Ring-shaped ferrite cores sit round the metal columns of a plasma chamber. Each core is held by two of these parts, one from either end. Datum: core axis and the core's end face.

- Core: 90 mm outside, 62 mm inside, 30 mm high, brittle. It must be centred on the column and must not rattle.
- Column: 52 mm diameter.
- The chamber's flat face lies 5.0 mm from the core's end face.
- A winding wraps the core's section over 50° of the ring and stands 3.5 mm off it on every side. It carries 200 V at 400 kHz; the chamber is earthed, and must be covered wherever the winding comes within 1.5 mm of it.
- Cold plates on two sides, 72 mm apart at the chamber's flat faces and 96 mm apart beside the core.
- The part should carry heat from core to chamber, and take little of the chamber's clamping force.
- Chamber faces may reach 115 °C by estimate, to be tested.
- 8,000 a year.

A brittle core on hot metal needs a soft seat that also conducts heat and insulates. I choose alumina-filled silicone of 30 Shore A and 2 W/mK, moulded in one piece; every shape on it opens along the axis.

The seat is a 90 mm disc, 5.3 mm thick. In its 5.0 mm gap it is squeezed by 0.3 mm, which stops rattling at little force. Two flats reduce it to 70 mm, so it passes between the cold plates with 1 mm on each side. A collar of 62 mm diameter, 4 mm high, fits the core's eye and centres it.

Over 60° the disc is only 1.5 mm thick and the collar is left out. That makes room for the 50° winding: its 3.5 mm and this 1.5 mm fill the gap.

A sleeve with a 1.2 mm wall lines the column to 15 mm inside the core, half the core's height, so two parts meet in the middle. It leaves 0.3 mm to the winding.

CAD program (FreeCAD, mm):

```python
"""Core cushion. Centres a core and spreads its heat; where it is thin, it insulates the primary from the chamber."""

import math

import FreeCAD as App
import Part
from FreeCAD import Vector

BLOCK_W = 72
LEG_D = 52
CORE_OD = 90
CORE_ID = 62
CORE_H = 30
CUSHION_T, CUSHION_W, CUSHION_SLEEVE, BARRIER_T, BARRIER_ARC = 5.3, BLOCK_W - 2, 4, 1.2, 60


def boss(z, d, height):
    return Part.makeCylinder(d / 2, height, Vector(0, 0, z))


# Round flange with two flats
r, y = CORE_OD / 2, CUSHION_W / 2
x = math.sqrt(r**2 - y**2)
a, b = Vector(x, -y, -CUSHION_T), Vector(x, y, -CUSHION_T)
c, d = Vector(-x, y, -CUSHION_T), Vector(-x, -y, -CUSHION_T)
outline = Part.Wire([
    Part.Arc(a, Vector(r, 0, -CUSHION_T), b).toShape(),
    Part.LineSegment(b, c).toShape(),
    Part.Arc(c, Vector(-r, 0, -CUSHION_T), d).toShape(),
    Part.LineSegment(d, a).toShape(),
])
cushion = Part.Face(outline).extrude(Vector(0, 0, CUSHION_T))
cushion = cushion.fuse(boss(0, CORE_ID, CUSHION_SLEEVE)).removeSplitter()

# Thin sector, centred on +X
sector = Part.makeCylinder(
    CORE_OD, CORE_H, Vector(0, 0, (LEG_D - CORE_ID) / 2 + BARRIER_T), Vector(0, 0, 1), BARRIER_ARC
)
sector.rotate(Vector(0, 0, 0), Vector(0, 0, 1), -BARRIER_ARC / 2)
cushion = cushion.cut(sector)

cushion = cushion.fuse(boss(-CUSHION_T, LEG_D + 2 * BARRIER_T, CUSHION_T + CORE_H / 2)).removeSplitter()
cushion = cushion.cut(boss(-CUSHION_T - 1, LEG_D, CUSHION_T + CORE_H / 2 + 2))

result = cushion.removeSplitter()
Part.show(result)
```
